Under each corner of a drive-over vehicle's sloping skirt runs a rib, along the line that halves the 120 degree corner. Take x outward from the deck's corner and z up from the road.

The 6 mm aluminium skin's underside is at z 120.4 at x 0 and falls 0.2425 mm per mm. At the outer end a toe bar fills z 23 to 33 from x 331 outward. At the inner end two upright plates leave a 60 degree vee, 5 mm wide at x -7.7. The floor's ledge reaches x 3.5, with its top at z 22. When a tyre presses the skirt down, the road comes up to z 15, and nothing but wear strips may touch it. The rib's share is 5 kN over 200 mm near its middle. Wet, salted roads are possible. Quantity: 120 a year, six per vehicle.

The rib fills the wedge between skin and road. I cut it by laser from 5 mm 6061, the width of the vee, and weld it to skin, toe bar and both plates.

Its lower edge is at z 18, which leaves 3 mm above the road. At the inner end a tongue steps up to z 23, passes over the floor's ledge and ends in the vee at x -7.7, where it touches both plates. At the outer end it is notched round the toe bar and reaches 13 mm over it, so there is length for a weld on top.

Depth falls toward the toe, so I check x 240, where the rib is 44 mm deep. Together with 60 mm of skin its lower edge has a section modulus of 3,250 mm³. The moment there is 220 N m, which gives 68 MPa, below the roughly 110 MPa left beside a weld. Holes of 44 and 32 mm at mid-depth, where bending is small, save weight.

CAD program (CadQuery, mm):

```python
"""Hip rib. Its tongue passes over the floor's ledge, and is welded into the vee between the two back plates.

It is drawn lying flat: x outward from the deck's corner, y up from the road, z through its thickness.
"""

import math
import cadquery as cq

COS30 = math.cos(math.radians(30))
SKIRT = 325
CLEARANCE = 15
PAD_T = 3
FLOOR_Z = CLEARANCE + PAD_T
SKIN_TOP, TOE_TOP = 124, 33  # the skin's underside at the deck and at the toe
FALL = (SKIN_TOP - TOE_TOP) / SKIRT
HIP_R = 380
HIP_SLOPE = math.atan(FALL * COS30)
HIP_HALF = math.asin(math.sin(math.atan(FALL)) / 2)  # half the bend across a hip
HIP_SAG = HIP_R * (1 / math.cos(HIP_HALF) - 1) / math.sin(HIP_SLOPE)
TOE_OUT, TOE_W, TOE_R = SKIRT + 1, 30, 100
STRIP_T = 8
SKIRT_Z = CLEARANCE + STRIP_T
RIB_T = 5
WING_BACK = 172
BACK_TO_HIP = 166
HIP_START = 12  # of a hip rib's lower edge, from the corner
HIP_TONGUE = RIB_T * COS30 - 2 * (WING_BACK - BACK_TO_HIP)  # where the rib meets both back plates


def under(x):
    return SKIN_TOP - (x + HIP_SAG) * math.tan(HIP_SLOPE)


# A wedge under the skin, notched for the toe bar. Its lower edge stays off the road, level with the floor.
notch = (TOE_OUT - TOE_W) / COS30 - (TOE_R - TOE_W) * (1 / COS30 - 1) - 0.1
toe = notch + 13
result = (
    cq.Workplane("XY")
    .polyline([
        (HIP_TONGUE, SKIRT_Z),
        (HIP_START, SKIRT_Z),
        (HIP_START, FLOOR_Z),
        (notch - 2 * STRIP_T, FLOOR_Z),
        (notch, SKIRT_Z),
        (notch, TOE_TOP),
        (toe, TOE_TOP),
        (toe, under(toe)),
        (HIP_TONGUE, under(HIP_TONGUE)),
    ])
    .close()
    .extrude(RIB_T)
)
for x, d in [(65, 44), (140, 32)]:
    hole = cq.Workplane("XY").center(x, (under(x) + FLOOR_Z) / 2).circle(d / 2).extrude(RIB_T)
    result = result.cut(hole)
```
